The lower arm of a robot is a hollow casting. At its shoulder a recess exposes the joint's screws, which need covering, while the way into the hollow arm stays open for hoses.

Datum: the joint's axis, x along the arm.
- The recess floor is flat. Its wall is a smooth closed curve 4 mm inside these points: (−152, 5), (−114, 110), (−20, 165), (60, 175), (140, 174), (205, 148), (243, 82), (228, 2), (170, −70), (90, −131), (−10, −154), (−110, −108). A 5 mm radius joins floor and wall.
- A round pit of Ø234 lies in the floor about the axis. Its screw heads end 4 mm below the floor.
- The hollow opens at x = 174.
- A hose bracket sits over the cover on two M6 screws, 32 mm apart about (163, 48), turned 4° from the y axis, anticlockwise seen from outside.

Light knocks only; coolant mist; 300 a year.

The floor is flat and the screw heads lie below it, so a flat sheet will do. I laser-cut it from 1.9 mm S235 and paint it. The laser follows the free curve without a tool.

Its edge runs 10.5 mm inside the given points, which is 6.5 mm inside the wall. It therefore lies flat without riding up on the 5 mm radius, and tolerates the casting's variation.

Toward the arm the sheet stops at x = 173, just short of the hollow, and slants back to x = 141 toward +y. The opening stays clear for hoses.

Four 6.6 mm holes take M6 screws. Two are shared with the hose bracket, which clamps the cover's free edge. The other two sit at (−5, −132) and (70, −118), on solid floor outside the Ø234 pit. No bends or stiffeners are needed, because the floor round the pit supports the sheet on all sides.

The part in FreeCAD (millimetres):

```python
"""Shoulder cover. The joint's axis is z, which points out of the recess; the recess floor lies at z = 200."""

import math
import FreeCAD as App
import Part
from FreeCAD import Vector

COVER_SHEET = 1.9
CLEARANCE = {3: 3.4, 4: 4.5, 5: 5.5, 6: 6.6, 8: 9, 10: 11, 12: 13.5, 16: 17.5, 20: 22}
ARM_FLOOR = 200
SHOULDER_RECESS = [(-152, 5), (-114, 110), (-20, 165), (60, 175), (140, 174), (205, 148), (243, 82), (228, 2), (170, -70), (90, -131), (-10, -154), (-110, -108)]
ARM_HOLLOW = (174, 969)


def polar(r, angle, about=(0, 0)):
    return (about[0] + r * math.cos(math.radians(angle)), about[1] + r * math.sin(math.radians(angle)))


def ring(d, count, start=0):
    return [polar(d / 2, start + 360 * k / count) for k in range(count)]


def outline(corners, z0, z1):
    """A polygon's prism from z0 to z1; a third number rounds that corner."""
    points = [Vector(c[0], c[1], z0) for c in corners]
    solid = Part.Face(Part.makePolygon(points + points[:1])).extrude(Vector(0, 0, z1 - z0))
    for x, y, radius in [c for c in corners if len(c) == 3]:
        middle = Vector(x, y, (z0 + z1) / 2)
        solid = solid.makeFillet(radius, [e for e in solid.Edges if e.CenterOfMass.distanceToPoint(middle) < 0.001])
    return solid


def loop(points, z, inset=0):
    """A smooth closed curve through points, drawn in toward their middle by inset."""
    points = [Vector(x, y, z) for x, y in points]
    middle = sum(points, Vector()) * (1 / len(points))
    curve = Part.BSplineCurve()
    curve.interpolate(Points=[p + (middle - p).normalize() * inset for p in points], PeriodicFlag=True)
    return Part.Face(Part.Wire(curve.toShape()))


MOUTH = App.Placement(Vector(163, 48, 0), App.Rotation(Vector(0, 0, 1), 4))
MOUTH_BOLTS = [MOUTH.multVec(Vector(x, y, 0)) for x, y in ring(32, 2, 90)]
COVER_BOLTS = [Vector(-5, -132, 0), Vector(70, -118, 0)]

SHOULDER_MOUTH = [(ARM_HOLLOW[0] - 1, -200), (300, -200), (300, 200), (141, 200), (141, 124, 6), (ARM_HOLLOW[0] - 1, 76, 6)]

plate = loop(SHOULDER_RECESS, ARM_FLOOR, 10.5).extrude(Vector(0, 0, COVER_SHEET))
plate = plate.cut(outline(SHOULDER_MOUTH, ARM_FLOOR - 1, ARM_FLOOR + COVER_SHEET + 1))

# clearance holes for the M6 screws
for p in COVER_BOLTS + MOUTH_BOLTS:
    plate = plate.cut(Part.makeCylinder(CLEARANCE[6] / 2, COVER_SHEET + 2, Vector(p.x, p.y, ARM_FLOOR - 1)))

result = plate
Part.show(result)
```
